- Bottom of a weatherproof cabinet for a robot's navigation electronics.
- Datum: the cabinet's middle, on the floor's underside; y runs to the rear.
- The steel walls form an octagon, 560 x 130 mm outside and 1.5 mm thick, with corners cut by 55 mm in front and 15 mm behind. They stand outside the floor's edge.
- The front comes off. Its gasket is squeezed to 2 mm, and its M4 screws are at x = 0, ±100 and ±200, 13 mm up.
- M6 hold-down bolts at x = ±175, y = -18 and 27, pull 0.6 kN each, into 8 mm steel bars that lie across the floor.
- Leads: 25 mm at (-120, 27). M4 studs for camera and sensor at (±24, -13.5), (70, -3) and (130, -3).
- 200 a year.

Walls and bars are steel and have to be joined to it without leaks, so the floor is 1.5 mm DC01, laser-cut, folded and welded in.

All eight edges turn up 30 mm. The flanges lap inside the walls, which gives a seam that can be welded all along, and they stiffen the thin sheet at the ends of the bars. The flanges run on to meet at the corners, where they are welded shut.

The front flange is set back 2 mm more than the others, to leave room for the squeezed gasket. This makes the tray 557 x 125 mm. The same flange takes five clinch nuts in 5.4 mm holes, because 1.5 mm of sheet can't hold an M4 thread.

The bolt holes are 7 mm, so that the bolts find the bars' threads.

The model, in CadQuery:

```python
"""Cabinet floor. Drawn upside down, so its x is the robot's -x."""

import math
import cadquery as cq

SKIN = 1.5  # panels
DECK_Z = 500
FRAME_X = 175
SEAM = 0.8
GASKET_GAP = 2
EAR_REACH = 8
CABINET_W = 560
CABINET_FRONT = -672
CABINET_BACK = -542
FRONT_CORNER = 55
BACK_CORNER = 15
CABINET_Y, CABINET_D = (CABINET_FRONT + CABINET_BACK) / 2, CABINET_BACK - CABINET_FRONT
PLINTH_T = 10
CABINET_FLANGE = 30
FRONT_SCREW_X, FRONT_SCREW_Z = (-200, -100, 0, 100, 200), (523, 830)
CABINET_SCREW_Y, CABINET_LEAD = (-625, -580), (-120, -580)
CAMERA = (90, 25, 25)
GLASS_T = 2
CAMERA_BACK, CAMERA_FOOT, CAMERA_STUD_X = CABINET_FRONT + SKIN + GLASS_T + 1 + CAMERA[1], 22, 24
IMU, IMU_AT = (44, 36, 18), (100, -610)
KIT_LEAD_HOLE = 25
CLEAR = {3: 3.4, 4: 4.5, 5: 5.5, 6: 6.6, 8: 9, 10: 11, 12: 13, 16: 17}  # clearance holes
CLINCH = {4: (5.4, 7.9, 2), 5: (6.4, 8.7, 2), 6: (8.7, 11, 4)}  # shank, body, height
SIDES = (-1, 1)
BEND_R = 2 * SKIN  # outside radius, also the setback of a square bend


def mirrored(half):
    """An outline from its right half."""
    return [*half, *[(-x, y) for x, y in reversed(half)]]


def octagon(width, front, back, front_corner, back_corner):
    """Counter-clockwise, beginning with the front's right end."""
    return mirrored([(width / 2 - front_corner, front), (width / 2, front + front_corner), (width / 2, back - back_corner), (width / 2 - back_corner, back)])


def closed_wall(start, end, length, t):
    """A bend and a wall down from an edge of the flat, whose ends run on to meet its neighbours. The corners are TIG welded and dressed."""
    a, b = cq.Vector(*start), cq.Vector(*end)
    along = (b - a).normalized()
    out = along.cross(cq.Vector(0, 0, 1))
    middle = (a + b) * 0.5
    half = (b - a).Length / 2 - SEAM / 2
    reach = half + t * math.tan(math.pi / 8) + SEAM / 4
    inner, s = BEND_R - t, math.sqrt(0.5)

    bend = (
        cq.Workplane(cq.Plane(origin=middle, xDir=out, normal=along * -1))
        .moveTo(0, 0)
        .threePointArc((BEND_R * s, BEND_R * (s - 1)), (BEND_R, -BEND_R))
        .lineTo(inner, -BEND_R)
        .threePointArc((inner * s, inner * s - BEND_R), (0, -t))
        .close()
        .extrude(half, both=True)
    )
    wall = (
        cq.Workplane(cq.Plane(origin=middle + out * inner - cq.Vector(0, 0, BEND_R), xDir=along, normal=out))
        .polyline(mirrored([(half, 0), (reach, -t), (reach, -length)]))
        .close()
        .extrude(t)
    )
    return bend.union(wall)


def ears(size, place):
    """Where a unit's two ears are screwed down."""
    return [(place[0] + side * (size[0] / 2 + EAR_REACH), place[1]) for side in SIDES]


CABINET_SCREWS = [(side * FRAME_X, y - CABINET_Y) for side in SIDES for y in CABINET_SCREW_Y]
LEAD_SPOT = (CABINET_LEAD[0], CABINET_LEAD[1] - CABINET_Y)
FLOOR_STUDS = [(side * CAMERA_STUD_X, CAMERA_BACK + CAMERA_FOOT - CABINET_Y) for side in SIDES] + ears(IMU, (IMU_AT[0], IMU_AT[1] - CABINET_Y))


def cabinet_tray(screw_drop):
    """Lid or floor, outside on z = 0, with its flanges inside the walls; the front one leaves room for the gasket."""
    inset = SKIN + BEND_R
    trim = inset * (2 - math.sqrt(2))  # what the inset takes off each 45 degree corner
    flat = octagon(
        CABINET_W - 2 * inset,
        -CABINET_D / 2 + inset + GASKET_GAP,
        CABINET_D / 2 - inset,
        FRONT_CORNER - trim - GASKET_GAP,
        BACK_CORNER - trim,
    )
    tray = cq.Workplane("XY").polyline(flat).close().extrude(-SKIN)
    for start, end in zip(flat, flat[1:] + flat[:1]):
        tray = tray.union(closed_wall(start, end, CABINET_FLANGE - BEND_R, SKIN))
    front_holes = (
        cq.Workplane("XZ")
        .pushPoints([(x, -screw_drop) for x in FRONT_SCREW_X])
        .circle(CLINCH[4][0] / 2)
        .extrude(CABINET_D / 2)
    )
    return tray.cut(front_holes)


result = (
    cabinet_tray(FRONT_SCREW_Z[0] - DECK_Z - PLINTH_T)
    .faces(">Z")
    .workplane(origin=(0, 0, 0))
    .pushPoints(CABINET_SCREWS)
    .hole(CLEAR[6] + 0.4, SKIN)
    .pushPoints([(-x, y) for x, y in FLOOR_STUDS])
    .hole(4, SKIN)
    .pushPoints([(-LEAD_SPOT[0], LEAD_SPOT[1])])
    .hole(KIT_LEAD_HOLE, SKIN)
)
```
